A small six-legged walking robot has one of these on each flank, holding a gear motor and the three fixed posts on which its legs and a rocker swing; 20 are needed a year. Taking the motor's output axis as datum, with x toward the tail and z up, the 40 × 20 mm motor case passes through with its centre at x = 10, and four M3 screws at x = −14 and 34, z = ±5 hold its ears against the inner face; behind the ears they also take the tabs of the bridge that joins the two flanks. The leg posts are M3 screws at (−52.5, 1.5) and (55, −1), clamped between 7 mm washers; the rocker's, at (35.5, 25), has a nut inside and a 7 mm washer outside. With the supply's current limit set to 0.35 A, a jammed leg can put about 1.5 N m of bending into its post at the worst crank angle; without that limit the motor's stall torque would bend post and plate. Use is indoors.

Everything this part holds lies in one plane, so I make it flat: laser-cut 1.5 mm 6061-T6, tumbled. With plain holes and no bends it can be turned over, and one piece serves both flanks.

Thickness comes from the jammed leg. At 1.5 mm I estimate 265 MPa beside a post's washer, just inside the 275 MPa yield. Bending stress goes with the inverse square of thickness, so 1.2 mm sheet would see 265 × (1.5/1.2)² = 414 MPa and fail. The margin at 1.5 mm is thin and needs a test.

The window is 41 × 20.5 mm, which clears the case by 0.5 mm at each end and 0.25 mm at each side. The four screws locate the motor, so their holes are a close 3.2 mm. The outline follows the posts: 20 mm deep at the nose, where 2.5 mm of metal remains ahead of the front washer, and rising into a rounded ear that carries the high post. It is 121 mm long and 50 mm deep overall.

CAD program (build123d, mm):

```python
"""Side plate, drawn flat from the motor's output axis: x toward the tail, y up (the brief's z), z through the thickness."""

from build123d import *

FRONT_POST = (-52.5, 1.5)
REAR_POST = (55, -1)
EAR_POST = (35.5, 25)
CASE_L = 40
AXIS_FROM_END = 10
CASE_MID = CASE_L / 2 - AXIS_FROM_END
EAR_PITCH = (48, 10)
PLATE_T = 1.5  # at the supply's current limit a jam puts 80 MPa beside a post, 265 at the worst angle, of 275 that it bears
NOSE_X = -58.5
NOSE_TOP = 8
NOSE_BOTTOM = -12
EAR_FRONT = ((24, 19), (25, 29.5))  # root and shoulder
EAR_CROWN = (35, 35)
EAR_BACK = ((46.5, 23), (46.5, 17.5))  # shoulder and root
TAIL_X = 62.5
TAIL_TOP = 0.5
TAIL_BOTTOM = -15
WINDOW = (41, 20.5)
WINDOW_RELIEF = 1.6
SCREW_HOLE = 3.2  # close clearance: the four drive screws set a side square to the bridge
DRIVE_SCREWS = [(CASE_MID + i * EAR_PITCH[0] / 2, k * EAR_PITCH[1] / 2) for i, k in ((-1, 1), (1, -1), (-1, -1), (1, 1))]  # tightened crosswise

with BuildPart() as plate:
    with BuildSketch():
        with BuildLine():
            Polyline(EAR_BACK[0], EAR_BACK[1], (TAIL_X, TAIL_TOP), (TAIL_X, TAIL_BOTTOM), (NOSE_X, NOSE_BOTTOM),
                     (NOSE_X, NOSE_TOP), *EAR_FRONT)
            ThreePointArc(EAR_FRONT[1], EAR_CROWN, EAR_BACK[0])
        make_face()
        with Locations((CASE_MID, 0)):
            Rectangle(*WINDOW, mode=Mode.SUBTRACT)
            with GridLocations(*WINDOW, 2, 2):
                Circle(WINDOW_RELIEF / 2, mode=Mode.SUBTRACT)
    extrude(amount=PLATE_T, dir=(0, 0, 1))
    with Locations(*DRIVE_SCREWS, FRONT_POST, REAR_POST, EAR_POST):
        Hole(SCREW_HOLE / 2)

result = plate.part
```
